- Ends the forward stroke of a hand-pushed magnet carriage that slides along a square tube.
- Datum: z = 0 at the square shoulder, 63.5 mm across, from which the tube starts. The tube is welded to it round the outside of its foot.
- Tube: 50.8 mm square outside, 3 mm corner radii, only 1.5 mm thick, with vacuum inside.
- The carriage's magnet sleeve has a front face 66 mm square with a 51.1 mm square opening. It must stop at z = 24.
- An operator may push it home with 100 N.
- The stop goes on from the tube's far end, and must come off again without marking the tube deeply.
- The arm is baked at 150 °C from time to time.
- Eight a year.

A stop clamped to a 1.5 mm vacuum tube should not hold by friction, so this one is a collar that fills the whole space between shoulder and carriage. It is 24 mm long, so that the 100 N push can go straight through it into the shoulder. With a sharp edge on its opening it would not seat there, but land on the weld round the tube's foot. On a fillet of 1.5 mm, the tube's wall, it would stand about 1.4 mm off the shoulder, and the push would go into a vacuum weld. So the opening has a 2.5 mm x 45° chamfer all round at z = 0, reliefs included, and the weld must stay within that. The M4 set screw at mid-length only keeps it from drifting.

The collar is 68 mm square outside, so the 66 mm sleeve face lands fully on it. Its opening is 51.1 mm, which leaves 0.15 mm on each side for sliding it along the tube.

Corners as tight as the tube's 3 mm radius would need a thin, slow cutter over the 24 mm depth. Four 13.2 mm holes relieve them instead, and the flats do the guiding.

I mill it from 6061-T6 plate, which is light and quick to cut, and anodise it black. With the chamfer, the ledge it bears on has about 800 mm² of contact, so the pressure is only about 0.12 MPa.

The part in FreeCAD (millimetres):

```python
"""Arm front stop."""

import FreeCAD as App
import Part
from FreeCAD import Vector

ARM_STOP = 136
X = Vector(1, 0, 0)
Z = Vector(0, 0, 1)


def both(v):
    return (-v, v)


def slab(xs, ys, zs, r):
    """A block between two values on each axis, its edges along z rounded by r."""
    w, h, height = xs[1] - xs[0], ys[1] - ys[0], zs[1] - zs[0]
    box = Part.makeBox(w, h, height, Vector(xs[0], ys[0], zs[0]))
    upright = [e for e in box.Edges if e.BoundBox.ZLength > height / 2]
    return box.makeFillet(r, upright)


ARM_TUBE = 50.8
ARM_NOSE = 112
ARM_PLAY = 0.15
FOOT_CHAMFER = 2.5                              # clears the weld round the tube's foot
FRONT_SCREW_Z = 12


def arm_collar(half, below, length, screw_z):
    collar = slab(both(half), (-below, half), (0, length), r=5)
    opening = both(ARM_TUBE / 2 + ARM_PLAY)
    collar = collar.cut(slab(opening, opening, (0, length), r=8))
    relief = Part.makeCylinder(13.2 / 2, length, Vector(-20.2, -20.2, 0))
    for i in range(4):                                                                     # corner reliefs
        collar = collar.cut(relief.rotated(Vector(0, 0, 0), Z, 90 * i))
    # The chamfer over the weld: a cone at each relief, then a wedge along each flat
    mouth, rim = 13.2 / 2 + FOOT_CHAMFER, opening[1] + FOOT_CHAMFER
    cone = Part.makeCone(mouth, 0, mouth, Vector(-20.2, -20.2, 0))
    side = Part.makePolygon([Vector(x, -20.2, z) for x, z in ((0, 0), (rim, 0), (0, rim), (0, 0))])
    wedge = Part.Face(side).extrude(Vector(0, 40.4, 0))
    for tool in (cone, wedge):
        for i in range(4):
            collar = collar.cut(tool.rotated(Vector(0, 0, 0), Z, 90 * i))
    return collar.cut(Part.makeCylinder(4 / 2, below, Vector(0, 0, screw_z), X))


result = arm_collar(34, 34, ARM_STOP - ARM_NOSE, FRONT_SCREW_Z)
Part.show(result)
```
